A transformer tank's lid is bolted to a rim round its top. This piece is the rim along the short rear side. 300 a year.

- Datum: the middle of the lid's rear edge, x along it, y inward.
- The rims of the long sides fill the corners and leave 594 mm between them, centred.
- The tank's wall, 6 thick, meets the underside with its outer face at y 40.
- The lid's gasket needs a flat seat from y 30 to 48.
- A spacer under the lid bears on it from y 8 to 28.
- Five M10 lid bolts come from above at y 18, x −285, −149, −13, 123 and 259. They may stick out below.
- At the relief valve's 55 kPa the lid, 0.95 m² inside its gasket, pulls on 40 bolts in all.
- Oil to 100 °C inside, rain outside.

A bolt row, a gasket and a wall have to fit side by side, so the width comes first. With bolts at 18 mm and the gasket up to 48, a 50 mm bar leaves 2 mm to spare. It overhangs the wall by 40 mm outside and 4 inside.

The bar is 20 mm thick, which gives each M10 bolt a thread of twice its diameter. The pull is small: 55,000 × 0.95 / 40 = 1.3 kN a bolt. The holes are tapped right through. They lie outside both gasket and wall, so they can't leak oil, and water doesn't stand in them.

The row is 13 mm off the middle, as the lid's is, so the bar has a right and a wrong way round.

I saw it to 594 mm from S235 flat bar, to fit between the long rims. It is drilled, tapped, and painted after welding.

The model, in build123d:

```python
"""Rear rim, drawn upside down: z points down in the tank, and z = 0 is the middle of the bar's thickness."""

from build123d import *

RIGHT = (1, 0, 0)
BACK = (0, 1, 0)
DOWN = (0, 0, -1)
CUT = Mode.SUBTRACT


def row(count, pitch, middle=0):
    return [middle + (k - (count - 1) / 2) * pitch for k in range(count)]


TANK_X = (-660, -46)
RIM_W = 50
RIM_T = 20
RIM_OUT = 40
RIM_HOLE = 18
LID_X = (TANK_X[0] - RIM_OUT, TANK_X[1] + RIM_OUT)
FRONT_BOLT_X = row(9, 68, -366)
END_BOLT_X = {-1: FRONT_BOLT_X, 1: FRONT_BOLT_X[::2]}
CORE_X = sum(TANK_X) / 2


def block(x, y, z, mode=Mode.ADD):
    """A box between limits; one number is a width about zero."""
    limits = [sorted(v) if isinstance(v, (tuple, list)) else (-v / 2, v / 2) for v in (x, y, z)]
    with Locations(tuple((a + b) / 2 for a, b in limits)):
        Box(*[b - a for a, b in limits], mode=mode)


def toward(point, way):
    """The place at point whose z runs along way."""
    return Plane(point, x_dir=BACK if abs(Vector(way).X) > 0.9 else RIGHT, z_dir=way).location


def boss(d, points, way, length, mode=Mode.ADD):
    with Locations(*[toward(p, way) for p in points]):
        Cylinder(d / 2, length, align=(Align.CENTER, Align.CENTER, Align.MIN), mode=mode)


def drill(d, points, way, depth):
    boss(d, points, way, depth, CUT)


end = 1

with BuildPart() as part:
    block(LID_X[1] - LID_X[0] - 2 * RIM_W, (0, RIM_W), RIM_T)
    drill(10, [(x - CORE_X, RIM_HOLE, RIM_T / 2) for x in END_BOLT_X[end]], DOWN, RIM_T)

result = part.part
```
